A hand truck's handle has two arms but locks only on the right, so this part carries the left arm's torque across, up to 105 N m. From the truck's middle, it turns in 18.05 mm bores in two aluminium plates, at 172 to 175 mm on the right and 172 to 176 mm on the left. The arms' aluminium bosses, 30 mm round, sit at 182.6 to 206.1 mm on both sides; their bores can be made to suit, and they must slide 6 mm to the right to unlock. A hand lever with an M10 thread, 19 mm deep, clamps the right arm against its plate with about 4 kN. A 2.2 mm cable enters at the left end and must come out inside a surrounding tube of 23 mm bore, with room to wind as the handle turns. It leaves the tube through a hole in its side, 138 mm from the middle on the left. 1,000 a year, used in rain.

The arms must slide but not turn, so I mill 13 mm squares on both ends, starting 176 mm from the middle. That leaves the left arm just enough room for its 6 mm.

The squares set the material: 105,000 / (0.208 × 13³) is about 230 MPa in shear. That is above the shear yield of normalised C45, about 175 MPa, so I use 42CrMo4, turned from quenched and tempered bar and zinc-plated. In that state it yields at 750 MPa or more, about 430 MPa in shear; soft-annealed bar would have almost nothing in hand.

The middle is 20 mm thick and the journals 18 mm. The right shoulder bears on the hinge plate and takes the lever's pull from the M10 end.

For the cable, a 5 mm hole enters along the axis on the left and meets a second one at 45°. This opens onto a neck 15 mm thick and 35 mm long, where the cable lies in loose turns. Torsion in the plain neck is about 160 MPa, and higher beside the hole.

CAD program (CadQuery, mm):

```python
"""Hinge rod. z runs to the right, where the clamping lever draws the rod's shoulder against the hinge plate."""

import math
import cadquery as cq

SIDES = (-1, 1)
LEAD = 0.5  # lead-in chamfer of seats and shaft ends
SLIP = 0.04
POST_OUT = 170
ROD_BAR, ROD_D, ROD_END, ROD_THREAD = 20, 18, 205, 19
ROD_SQUARE, ROD_SQUARE_FROM, ROD_FLOAT = 13, 176, 0.5  # squares carry the left arm's torque over to the right arm, which locks
ROD_NECK_D, ROD_NECK_Y, ROD_BORE = 15, (132, 167), 5  # the cable comes in along the axis and lies in loose turns on a neck
ROD_OUTLET_Y = 162
ROD_OUTLET_ANGLE = 45
CROSS_SEAT = 2
CROSS_HALF = POST_OUT + CROSS_SEAT - ROD_FLOAT


def turned(*profile):
    """A solid of revolution about z from (radius, z) corners."""
    return cq.Workplane("XZ").polyline(profile).close().revolve(360, (0, 0, 0), (0, 1, 0))


def drilling(d, depth):
    """What a drill leaves, down from z = 0."""
    return turned((0, 0), (d / 2, 0), (d / 2, -depth), (0, -depth - 0.36 * d / 2))


ROD_BEND = -ROD_OUTLET_Y - ROD_NECK_D / 2 / math.tan(math.radians(ROD_OUTLET_ANGLE))
# the cable's way in and out
cable_in = (
    drilling(ROD_BORE, ROD_END + ROD_BEND + 3)
    .rotate((0, 0, 0), (1, 0, 0), 180)
    .translate((0, 0, -ROD_END))
)
cable_out = (
    drilling(ROD_BORE, 13.8)
    .translate((0, 0, 14))
    .rotate((0, 0, 0), (0, 1, 0), ROD_OUTLET_ANGLE)
    .translate((0, 0, ROD_BEND))
)

r, bar, shoulder, thread = (ROD_D - SLIP) / 2, ROD_BAR / 2, POST_OUT + CROSS_SEAT, ROD_END + ROD_THREAD
rod = turned(
    (0, -ROD_END), (r - LEAD, -ROD_END), (r, LEAD - ROD_END), (r, -CROSS_HALF), (bar, -CROSS_HALF), (bar, shoulder), (r, shoulder),
    (r, ROD_END - LEAD), (r - LEAD, ROD_END), (3.9, ROD_END), (3.9, ROD_END + 3), (5, ROD_END + 3), (5, thread - 1), (4, thread), (0, thread),
)
for k in SIDES:
    rod = rod.cut(
        cq.Workplane("XY")
        .workplane(offset=k * ROD_SQUARE_FROM)
        .circle(bar)
        .rect(ROD_SQUARE, ROD_SQUARE)
        .extrude(k * (ROD_END - ROD_SQUARE_FROM))
    )
neck = (
    cq.Workplane("XY")
    .workplane(offset=-ROD_NECK_Y[1])
    .circle((ROD_BAR + 1) / 2)
    .circle(ROD_NECK_D / 2)
    .extrude(ROD_NECK_Y[1] - ROD_NECK_Y[0])
)
rod = rod.cut(neck).cut(cable_in).cut(cable_out)

result = rod
```
